The robot shows its state by two light strips on its nose. This is the cover of the left one; the right one is its mirror image. 1,500 of each a year.

It closes an opening in the dark plastic top cover. Seen from above, the opening is 15 by 76 mm with round ends, its long side fore and aft. Its walls are upright. The cover is about 4 mm thick, and climbs toward the rear at about 29 degrees with a slight curve.

White LEDs stand in a row on a level board, 24 by 62 mm, about 33 mm lower than the middle of the opening. The board's own middle lies 20 mm further back and 8 mm further out, so the front 27 mm of the opening has no board beneath it. They should look like one even strip. At least 15 mm beneath the cover is free. The lens goes in from below before the cover is mounted. Cloths, detergent and the odd knock reach it, and water must not get in.

Single LEDs must not show, so the lens is opal polycarbonate, which scatters their light and takes knocks. Its curved, sloping faces follow the cover, and injection moulding forms them directly at this volume.

The level board can't light the strip evenly. It leaves the front 27 mm of the lens without LEDs, and behind that the gap from board to lens grows from about 23 mm to 50 mm; opal plastic can't make up for that. The board's designer is therefore asked for one of 24 by 84 mm on a sloping bracket, centred under the opening, parallel to the cover and 12 mm beneath it, within the free 15 mm. Its eleven LEDs stand 8 mm apart, and so span 80 of the 87 mm that the opening measures along the slope. Flange and adhesive take 1.5 mm of the 12 and the LEDs about 1 mm. That leaves some 9.5 mm from LED to lens, more than from one LED to the next, so the opal plastic can blend them. The lens suits that board as it is drawn. The model shows only the lens; the new board is still to be designed, and must replace the level one before the lights are made, or the strip won't look even.

A plug fills the opening and a flange lies against the cover's underside. The flange reaches 4 mm beyond the opening all round, 23 by 84 mm in all. It stops the lens from being pulled out upward, and gives the adhesive a closed ring that keeps water out. It leaves 0.1 mm to the cover for that adhesive.

The plug's sides lean 0.6 degrees, so it leaves the mould and slides in from below with 0.1 to 0.6 mm around it. Its top ends 1 mm below the cover's outer face, so a flat object meets the cover first. Measured square to the face, the plug is about 4.6 mm thick and the flange 1.4 mm.

The model, in CadQuery:

```python
"""Light lens left, drawn at its place in the robot: the nose points to -y, +x is the robot's left, and the origin lies on the floor under the axle of the drive wheels."""

from math import radians, tan
import cadquery as cq

PLAN = dict(nose=-600, nose_r=330)  # outline at the foot of the body
CROWN = dict(nose=-438, nose_r=260)  # outline of the flat top
LEAN = 1.3
BODY_Z, RIM_Z, TOP_Z = 232, 886, 972
COVER_T = 4
LENS_X, LENS_Y, LENS_L, LENS_W = 83, -512, 76, 15


def tand(a):
    return tan(radians(a))


def swell(z, out=0):
    return out - (z - BODY_Z) * tand(LEAN)


def roof(t):
    """The nose of the sloping top, t above its inner face."""
    out = t * tand(20)
    rim_y = PLAN["nose"] + PLAN["nose_r"]
    crown_y = CROWN["nose"] + CROWN["nose_r"]
    return (
        cq.Workplane("XY", origin=(0, rim_y, RIM_Z + t))
        .circle(PLAN["nose_r"] + swell(RIM_Z, out))
        .workplane(offset=TOP_Z - COVER_T - RIM_Z)
        .center(0, crown_y - rim_y)
        .circle(CROWN["nose_r"] + out)
        .loft(ruled=True)
    )


def make_light_lens_left():
    foot = cq.Plane(origin=(LENS_X, LENS_Y, RIM_Z))
    flange = (
        cq.Workplane(foot)
        .slot2D(LENS_L + 8, LENS_W + 8, 90)
        .extrude(90)
        .intersect(roof(-0.1))
    )
    lens = (
        cq.Workplane(foot)
        .slot2D(LENS_L, LENS_W, 90)
        .extrude(90, taper=0.6)
        .intersect(roof(COVER_T - 1))
    )
    return lens.union(flange).cut(roof(-1.4))


result = make_light_lens_left()
```
